Please design the cover over the drive electronics of a robot's elbow. One goes on each arm, so 100 a year.

The housing offers a flat oval seat, 145.7 x 113.4, leaning 45° to the joint axis. Its centre lies 10.6 mm outside the point where joint axis and port axis meet; heights below run from that point along the joint axis. Four M3 threads, blind and 6.3 deep, lie in the seat, at ±46 along and ±35 across. A foam gasket of 1.5 lies on it and must end up squeezed to 1.0, no more.

Under the cover stands a stack of boards, Ø80 about the joint axis, up to 47 high. Its top plate, at 41.7 to 43.7, is cut away at two corners to let the cover's screw pockets pass: beyond 12.5 from the axis toward the port and 29 to either side. Wires arch over it to 58 near the axis, and a release knob 30 off the axis ends at 53.5.

The cover gets knocks, grinding dust and hosing (IP66), and comes off for service. Live 48 V boards are inside, so it must not feed a fire.

A thin, double-curved shell that insulates and takes knocks points to moulding, in flame-retardant PC-ABS. The wall is 2.5. The sides and the screw pockets have 1° of draft from the seat, so the part leaves its tool square to the seat.

The top is a shallow dome of 121 radius, which leaves about 6 mm over the highest wire, and its edge is rounded by 5.

The screws must not crush the plastic or the gasket. Each hole is 4.46, for a pressed-in brass sleeve of 4.5 and 4 mm long. The sleeve passes through the 3 mm floor under the screw head and stands on the housing, so the gasket stops at 1.0 however hard the screw is tightened. The heads sit in 7.5 mm pockets with 1.5 of wall round them. These pockets are closed toward the inside, so water in them stays outside the seal.

CAD program (build123d, mm):

```python
"""Elbow cap."""

import math
from types import SimpleNamespace
from build123d import *

SLEEVE = {3: (4.5, 3.2), 4: (6, 4.2)}  # outside and bore
SLIDE_RING = 1.5
SEAT_FLANGE = 1.5
DIMPLE_X, DIMPLE_R, DIMPLE_DEPTH = -26, 2.5, 0.25
SEAM_FOAM_SQUEEZED = 2
SEAM_FOAM_W = 5
GASKET_SQUEEZED = 1
RIM_NARROWING = 0.12
CAP_WALL, CAP_LAND, CAP_DRAFT = 2.5, 0.8, 1
CAP_BOSS_WALL = 1.5
CAP_FLOOR, SLEEVE_PRESS = 3, 0.04  # under the heads of the cap screws
SLEEVE_L = GASKET_SQUEEZED + CAP_FLOOR
BEARING_W = 7
ADAPTER_SPIGOT = 1.5
WINDING_ROOM = 4
SMALL_PINS = [(x, y, 0.6) for x in (-1.1, 1.1) for y in (0.8, -0.8)]  # two for the CAN pair, two for its screen
ARM_BUS = SimpleNamespace(name="Arm bus", w=6, l=15, h=6, head=3, pitch=4, pins=[(0, 4, 1.8), (0, -4, 1.8), *SMALL_PINS])
ARM_PHASES = SimpleNamespace(name="Arm motor", w=6, l=14, h=6, head=3, pitch=4, pins=[(0, y, 1.8) for y in (4, 0, -4)])
WRIST_BUS = SimpleNamespace(name="Wrist bus", w=4.5, l=9.5, h=6, head=3, pitch=3, pins=[(0, 3, 1.2), (0, -3, 1.2), *SMALL_PINS])  # passes a bore of 11
WRIST_PHASES = SimpleNamespace(name="Wrist motor", w=5, l=10.5, h=6, head=3, pitch=3, pins=[(0, y, 1.2) for y in (3, 0, -3)])
ARM_STACK = SimpleNamespace(
    name="Arm", journal=35, bearing_d=47, bearing="6807", shaft_bore=27, tube_d=25, tube_bore=21, tube_bearing_d=32, tube_bearing="6705",
    washer=(46.6, 39.2, 0.6, 2.2), washer_free=3.5, washer_grams=2.3, hub_d=43, tooth_root=49, wheel_d=64, brake_r=30, recess_d=66, post_r=36, post_m=3, post_af=5.5,
    board_d=80, board_hole=22, port_notch=0, wire_d=3, socket_r=23.5, stacker_r=26, boss_corner=(12.5, 29), boss_angles=(53, -53), lead_slot=10, bus=ARM_BUS, phases=ARM_PHASES, pad=(22, 14, 22),
    code_d=45, code_bore=29, reader_r=18.5, press=0.06, star_bore=40, slip_seat=38, shaft_ring="SW35", bore_ring="SB47", hub_ring="SW40", grommet=(20, 15, 25))
WRIST_STACK = SimpleNamespace(
    name="Wrist", journal=20, bearing_d=32, bearing="6804", shaft_bore=16, tube_d=15, tube_bore=12, tube_bearing_d=21, tube_bearing="6702",
    washer=(31.6, 26.4, 0.4, 1.6), washer_free=3, washer_grams=0.7, hub_d=28, tooth_root=33, wheel_d=48, brake_r=22, recess_d=50, post_r=27.5, post_m=2.5, post_af=4.5,
    board_d=61, board_hole=11, port_notch=3, wire_d=2, socket_r=19.5, stacker_r=17.5, boss_corner=(12.5, 16.2), boss_angles=(42, -42), lead_slot=6, bus=WRIST_BUS, phases=WRIST_PHASES, pad=(15, 9, 17),
    code_d=29, code_bore=16, reader_r=11.25, press=0.04, star_bore=25, slip_seat=23.5, shaft_ring="SW20", bore_ring="SB32", hub_ring="SW25", grommet=(16, 12, 21))


def module(**sizes):
    """The sizes of one joint module, and the levels along its axis that follow from them."""
    s = SimpleNamespace(**sizes)
    s.r = s.d / 2
    s.foam_z = -s.main - s.gap + SLIDE_RING
    s.neck_end = s.foam_z + SEAM_FOAM_SQUEEZED + SEAT_FLANGE
    s.foam_bore = s.neck_d - 1 - 2 * SEAM_FOAM_W
    s.spline_z = s.gear_z - s.spline_h
    s.output_z = s.spline_z - s.output_t
    s.recess = -s.output_z - s.main - s.gap
    s.grip = s.port - s.recess - s.port_seat
    s.adapter_z = s.gear_z + s.race_w + s.brim_t
    s.pilot_d = s.race_d + 2
    s.carrier_z = s.adapter_z + s.adapter_t
    s.seat_z = s.carrier_z + s.carrier_flange
    s.ring_top = s.seat_z + s.ring_h
    s.stack_z = s.carrier_z + ADAPTER_SPIGOT + 1 + s.winding_h
    s.back_z = s.stack_z + s.stack_h + s.winding_h + WINDING_ROOM
    s.front_bearing_z = s.adapter_z - BEARING_W + 1
    s.cam_top = s.gear_z - 1
    s.cam_bore = s.stack.journal - 1
    s.lead_r = s.motor_d / 2 - s.rim - s.lead_d
    s.spline_seat = s.output_z + s.gear_m + 0.5
    return s


ELBOW = module(
    name="Elbow", stack=ARM_STACK, d=118, wall=5, main=72, port=61, gap=15.4, cut=15, neck_d=114, ring_h=12, pass_d=93,
    cap_rows=[(-60, -17, 42.5, 62.5, 56.5), (-60, 7, 38.5, 66, 54), (-59, 30, 33, 70, 50), (-57, 55, 26, 78, 44)], dome=(17, -52, 121, 5),
    cap_screws=(46, 35), cap_m=3, cap_screw_l=10, cap_pocket=7.5,
    frame=25, gear_d=110, gear_circle=102, gear_m=4, gear_screw_l=35, holding_screw_l=30, gear_z=-68, race_d=91, race_w=18, brim_t=3, pitch_d=63.5,
    spline_d=85, spline_h=11, spline_circle=77, spline_screw_l=25, adapter_t=3, carrier_flange=4, carrier_d=91,
    output_d=89, output_t=11, port_circle=52, port_screws=12, port_m=5, port_screw_l=16, port_washers=True, port_seat=52, spot_d=11, port_hole=32, dowel=(4, 12), dowel_r=30, port_seal=100,
    motor_d=85, stack_h=23, winding_h=5.5, motor_gap_d=63, rotor_bore=51, rim=2.2, slots=18, poles=20, lead_d=2,
    motor_nm=2.4, motor_rpm=3100, amps=23, motor_grams=(291, 170, 191), gear_grams=(380, 400, 205, 105, 110), rated=140, peak=204, speed=180, slip_nm=1.9)
WRIST = module(
    name="Wrist", stack=WRIST_STACK, d=92, wall=4.5, main=58, port=47.5, gap=11.65, cut=2, neck_d=86, ring_h=11, pass_d=62,
    cap_rows=[(-47, -19, 40, 52, 45.5), (-47, 5, 34.5, 58, 43.5), (-46, 28, 28, 64.5, 40.5), (-43.5, 53.5, 18, 74.5, 35)], dome=(75.5, -216.5, 290, 3),
    cap_screws=(40.5, 22), cap_m=3, cap_screw_l=10, cap_pocket=7.5,
    frame=17, gear_d=80, gear_circle=74, gear_m=3, gear_screw_l=28, holding_screw_l=25, gear_z=-59, race_d=65, race_w=13, brim_t=3, pitch_d=43.2,
    spline_d=60, spline_h=8, spline_circle=54, spline_screw_l=20, adapter_t=3, carrier_flange=4, carrier_d=61,
    output_d=64, output_t=8.5, port_circle=42, port_screws=8, port_m=4, port_screw_l=12, port_washers=False, port_seat=36.15, spot_d=8, port_hole=26, dowel=(3, 10), dowel_r=21, port_seal=75,
    motor_d=50, stack_h=14, winding_h=4, motor_gap_d=35, rotor_bore=26, rim=1.6, slots=18, poles=20, lead_d=1.4,
    motor_nm=0.42, motor_rpm=3800, amps=10, motor_grams=(69, 43, 49), gear_grams=(170, 165, 80, 45, 39), rated=31, peak=70, speed=180, slip_nm=0.6)
UP = (Align.CENTER, Align.CENTER, Align.MIN)
DOWN = (Align.CENTER, Align.CENTER, Align.MAX)


def drilled(d, depth):
    """A hole down from each of the current locations."""
    Cylinder(d / 2, depth, align=DOWN, mode=Mode.SUBTRACT)


def oval(far, near, half_width, arcs=1):
    """An ellipse across y, between two points (x, z)."""
    a, b = Vector(far[0], 0, far[1]), Vector(near[0], 0, near[1])
    middle, along = (a + b) / 2, (b - a) / 2
    side = Vector(0, half_width, 0)
    corners = [middle + along * u + side * v for u, v in ((1, 0), (1, 1), (0, 1), (-1, 1), (-1, 0), (-1, -1), (0, -1), (1, -1), (1, 0))]
    n = 8 // arcs
    weights, knots = [math.sqrt(0.5) if k % 2 else 1 for k in range(n + 1)], [0, *[k // 2 for k in range(n + 2)], n // 2]
    return Wire([Edge.make_bspline(corners[k:k + n + 1], knots, 2, weights) for k in range(0, 8, n)])


def cap_plane(s, lift=0.0):
    """The slanted seat of a cap: x runs up it toward the port, z out of the housing."""
    return Plane(origin=(-s.cut / 2, 0, s.cut / 2), x_dir=(1, 0, 1), z_dir=(-1, 0, 1)).offset(lift)


def cap_screw_spots(s):
    along, across = s.cap_screws
    return [(u, v) for u in (-along, along) for v in (-across, across)]


def rim_size(s):
    """Half the length and half the width of a cap's rim."""
    return (s.r - s.cut / 2) * math.sqrt(2), math.sqrt(s.r ** 2 - s.cut ** 2 / 4) - RIM_NARROWING * s.cut


def cap_body(s, wall=0.0):
    """A cap's outside, or with a wall its room, in the frame of its seat: a loft from the rim, closed by a leaning dome and drafted from the rim."""
    half, width = rim_size(s)
    seat, low = cap_plane(s), 0 if wall else GASKET_SQUEEZED
    ends = [seat.from_local_coords((u, 0, low - 0.2)) for u in (-half - CAP_LAND, half + CAP_LAND)]
    rows = []
    for far_x, far_z, near_x, near_z, half_width in [(ends[0].X, ends[0].Z, ends[1].X, ends[1].Z, width + CAP_LAND), *s.cap_rows]:
        share = 1.3 * wall / math.hypot(near_x - far_x, near_z - far_z)
        dx, dz = (near_x - far_x) * share, (near_z - far_z) * share
        rows.append(oval((far_x + dx, far_z + dz), (near_x - dx, near_z - dz), half_width - 1.1 * wall))
    x, z, radius, edge = s.dome
    dome = Solid.make_sphere(radius - wall, Plane(origin=(x, 0, z), x_dir=(0, 0, -1), z_dir=(0, 1, 0)))
    body = (Solid.make_loft(rows) & dome).solid()
    if edge and not wall:
        crown = body.faces().filter_by(GeomType.SPHERE)[0].edges()
        body = body.chamfer(edge, None, crown) if s is WRIST else body.fillet(edge, crown)
    levels = [(z, wall + (z - low) * math.tan(math.radians(CAP_DRAFT))) for z in (low, s.d)]
    drafted = Solid.make_loft([oval((inset - half, z), (half - inset, z), width - inset) for z, inset in levels], ruled=True)
    return (seat.location.inverse() * body & drafted).solid()


def drafted_posts(s, r, low):
    """Cones about the cap's screws, from a level upward."""
    with Locations(*[(u, v, low) for u, v in cap_screw_spots(s)]):
        Cone(r, r + s.r * math.tan(math.radians(CAP_DRAFT)), s.r, align=UP, mode=Mode.SUBTRACT)


def cap_room(s):
    with BuildPart() as room:
        add(cap_body(s, CAP_WALL))
        drafted_posts(s, s.cap_pocket / 2 + CAP_BOSS_WALL, -1)
    return room.part


def dimple_centre(s):
    x, z, radius, _ = s.dome
    lean, out = math.asin((DIMPLE_X - x) / radius), radius + DIMPLE_R - DIMPLE_DEPTH
    return cap_plane(s).to_local_coords(Vector(x + out * math.sin(lean), 0, z + out * math.cos(lean)))


def cap_outside(s):
    with BuildPart() as part:
        add(cap_body(s))
        drafted_posts(s, s.cap_pocket / 2, SLEEVE_L)
        with Locations(*[(u, v, 2 * SLEEVE_L) for u, v in cap_screw_spots(s)]):
            drilled(SLEEVE[s.cap_m][0] - SLEEVE_PRESS, 2 * SLEEVE_L)
        if s is WRIST:
            with Locations(dimple_centre(s)):
                Sphere(DIMPLE_R, mode=Mode.SUBTRACT)
    return part.part


s = ELBOW

with BuildPart() as part:
    add(cap_outside(s))
    add(cap_room(s), mode=Mode.SUBTRACT)

result = part.part
```
